This housing holds a lock's turning plug in an indoor cabinet door 1 to 20 mm thick, through a hole 19.1 mm across with flats 16.1 mm apart, clamped by an M19×1 nut 3 mm thick; 200,000 are needed a year. From the door's outer face, forwards positive, the plug's 16 mm flange seats at +3.5 mm; behind it the plug is 12.7 mm across, tapering 0.6° a side, and a 15.6×12.8 mm wave washer, pressed to 0.9 mm, separates the housing from a cam at −29.9 mm. Five wafers 5 mm wide, at −6.4 to −14.4 mm, must reach 6.85 mm from the axis both ways, parallel to the flats and again 90° clockwise, where solid stops meet the plug's lug (7 mm wide, 2 mm deep, to radius 7.8 mm, starting at nine o'clock, flats upright) under 1 N m; the cam pulls sideways with 150 N.

At this volume a zinc die casting gives thread, bore and channels without machining; chrome protects it. The 23 mm head covers the hole by about 2 mm all round. The shank is 18.9 mm over its thread and 15.9 mm over its flats, and the thread runs up to the head for the thinnest door.

The die parts on two narrower flats, 17.5 mm apart and below the thread's root, so flash cannot foul the nut. A core drawn forwards forms the bore, which follows the plug's taper with 0.1 mm of radial clearance.

Two crossed channels, 5.2 mm wide and 13.8 mm across at their rear end, receive the wafers at both ends of the turn. They leave 0.89 mm of wall under the wide flats at the head.

A recess 2.3 mm deep lets the lug travel 90° between two shoulders. It lies inside the head, where metal is thickest. The shank ends at −29 mm in a 15.6 mm face that seats the wave washer.

The part in FreeCAD (millimetres):

```python
"""Body."""

import FreeCAD as App
import Part
from FreeCAD import Vector
from math import radians, tan

DRAFT, CAST_R = 0.6, 0.4  # draft of the bore, its channels and the head's back; inside corners
SLOPE = tan(radians(DRAFT))
THREAD_D, THREAD_PITCH, SHANK_L = 19, 1, 29
CREST_D, THREAD_DEEP, THREAD_ROOT = 18.9, 0.6, 0.18  # class 6g after plating
FLATS, SEAM_FLATS, SEAM_DRAFT = 15.9, 17.5, 2
HEAD_D, HEAD_H, RIM_H, FACE_D, HEAD_EDGE = 23, 5.5, 1.2, 19.6, 0.4
TAIL_D, TAIL_L = 15.6, 2
POCKET_W, POCKET_L, POCKET_DEEP, POCKET_Z = 4.6, 5, 0.3, -23.8
COUNTERBORE_D = 16.4
BORE_D, SEAT_Z = 12.5, 3.5  # the bore's size is at the channels' rear end
CHANNEL_W, CHANNEL_SPAN, CHANNEL_Z = 5.2, 13.8, -15.5
LUG_W = 7
LUG_H = 2
LUG_PLAY = 0.3
TURN = 90

ORIGIN, Z_AXIS = Vector(0, 0, 0), Vector(0, 0, 1)


def make_face(points):
    return Part.Face(Part.makePolygon(points + points[:1]))


def make_turned(profile):
    """Solid of revolution about Z from (radius, z) points."""
    return make_face([Vector(r, 0, z) for r, z in profile]).revolve(ORIGIN, Z_AXIS, 360)


def make_drafted_block(wide, long, corner_r, high, draft):
    """Block on the XY plane that widens upwards, its corners as cones."""
    grow = high * tan(radians(draft))
    x, y = wide / 2 - corner_r, long / 2 - corner_r
    across = make_face([
        Vector(-wide / 2, -y, 0), Vector(wide / 2, -y, 0),
        Vector(wide / 2 + grow, -y, high), Vector(-wide / 2 - grow, -y, high),
    ]).extrude(Vector(0, 2 * y, 0))
    along = make_face([
        Vector(-x, -long / 2, 0), Vector(-x, long / 2, 0),
        Vector(-x, long / 2 + grow, high), Vector(-x, -long / 2 - grow, high),
    ]).extrude(Vector(2 * x, 0, 0))
    corners = [
        Part.makeCone(corner_r, corner_r + grow, high, ORIGIN, Z_AXIS, 90)
        .rotated(ORIGIN, Z_AXIS, angle)
        .translated(Vector(cx, cy, 0))
        for cx, cy, angle in ((x, y, 0), (-x, y, 90), (-x, -y, 180), (x, -y, 270))
    ]
    return across.multiFuse([along] + corners).removeSplitter()


def bore_r(z):
    return BORE_D / 2 + (z - CHANNEL_Z) * SLOPE


def make_thread_turn(root, flat):
    """One turn of the thread's groove, which lies bare along the whole shank."""
    deep = THREAD_D / 2 + 0.03 - root
    wide = flat + 2 * deep * tan(radians(30))
    helix = Part.makeHelix(THREAD_PITCH, THREAD_PITCH, root)
    profile = Part.makePolygon([
        Vector(root, 0, -flat / 2), Vector(root + deep, 0, -wide / 2),
        Vector(root + deep, 0, wide / 2), Vector(root, 0, flat / 2),
        Vector(root, 0, -flat / 2),
    ])
    return Part.Wire(helix).makePipeShell([profile], True, True)


def make_flats():
    """What the shank loses to its two wide flats, and to two narrow ones that fall away from the parting seam."""
    edge = SEAM_FLATS / 2 - FLATS / 2 * tan(radians(SEAM_DRAFT))
    outline = [(FLATS / 2, edge), (0, SEAM_FLATS / 2), (-FLATS / 2, edge), (-FLATS / 2, -edge),
               (0, -SEAM_FLATS / 2), (FLATS / 2, -edge)]
    core = make_face([Vector(x, y, -SHANK_L) for x, y in outline]).extrude(Vector(0, 0, 2 * SHANK_L))
    return Part.makeCylinder(HEAD_D / 2, 2 * SHANK_L, Vector(0, 0, -SHANK_L)).cut(core)


def make_bore():
    """Bore and counterbore, a pair of wafer channels to free the key at each end of the turn, and the recess that stops the plug's lug"""
    bore = make_turned([
        (0, -SHANK_L), (bore_r(-SHANK_L), -SHANK_L), (bore_r(SEAT_Z), SEAT_Z), (COUNTERBORE_D / 2, SEAT_Z),
        (COUNTERBORE_D / 2, HEAD_H), (0, HEAD_H),
    ])
    channel = make_drafted_block(CHANNEL_W, CHANNEL_SPAN, CAST_R, SEAT_Z - CHANNEL_Z, DRAFT)
    channel = channel.translated(Vector(0, 0, CHANNEL_Z))
    channels = [channel.rotated(ORIGIN, Z_AXIS, angle) for angle in (0, TURN)]
    corner = Part.makeBox(HEAD_D, HEAD_D, HEAD_D, Vector(LUG_W / 2 - HEAD_D, -LUG_W / 2, -HEAD_D / 2))
    recess = Part.makeCylinder(
        COUNTERBORE_D / 2, LUG_H + LUG_PLAY, Vector(0, 0, SEAT_Z - LUG_H - LUG_PLAY)
    ).common(corner)
    upright = [e for e in recess.Edges if e.BoundBox.ZLength > LUG_H]
    recess = recess.makeFillet(CAST_R, upright)
    return bore.multiFuse(channels + [recess]).removeSplitter()


def top_edges(shape):
    return [e for e in shape.Edges if e.BoundBox.ZMin > HEAD_H - 0.01]


def make_head():
    head = make_turned([(0, 0), (HEAD_D / 2, 0), (HEAD_D / 2, RIM_H), (FACE_D / 2, HEAD_H), (0, HEAD_H)])
    head = head.makeFillet(HEAD_EDGE, top_edges(head))
    # its back falls away from the parting seam by the draft
    back = make_face([
        Vector(0, HEAD_D, 0), Vector(HEAD_D, HEAD_D, HEAD_D * SLOPE),
        Vector(0, HEAD_D, HEAD_D), Vector(-HEAD_D, HEAD_D, HEAD_D * SLOPE),
    ]).extrude(Vector(0, -2 * HEAD_D, 0))
    head = head.common(back).cut(make_bore())
    mouth = min(top_edges(head), key=lambda e: e.Length)
    return head.makeFillet(HEAD_EDGE, [mouth])


body = make_turned([
    (0, -SHANK_L), (TAIL_D / 2, -SHANK_L), (CREST_D / 2, TAIL_L - SHANK_L), (CREST_D / 2, RIM_H / 2), (0, RIM_H / 2),
])
body = body.cut(make_flats()).cut(make_bore())
pocket = (
    make_drafted_block(POCKET_L, POCKET_W, 0, POCKET_DEEP, 10)
    .rotated(ORIGIN, Vector(0, 1, 0), -90)
    .translated(Vector(POCKET_DEEP - FLATS / 2, 0, POCKET_Z))
)
turn = make_thread_turn(CREST_D / 2 - THREAD_DEEP, THREAD_ROOT)
thread = [turn.translated(Vector(0, 0, z)) for z in range(-SHANK_L, THREAD_PITCH, THREAD_PITCH)]

result = body.cut(pocket).cut(thread).fuse(make_head()).removeSplitter()
Part.show(result)
```
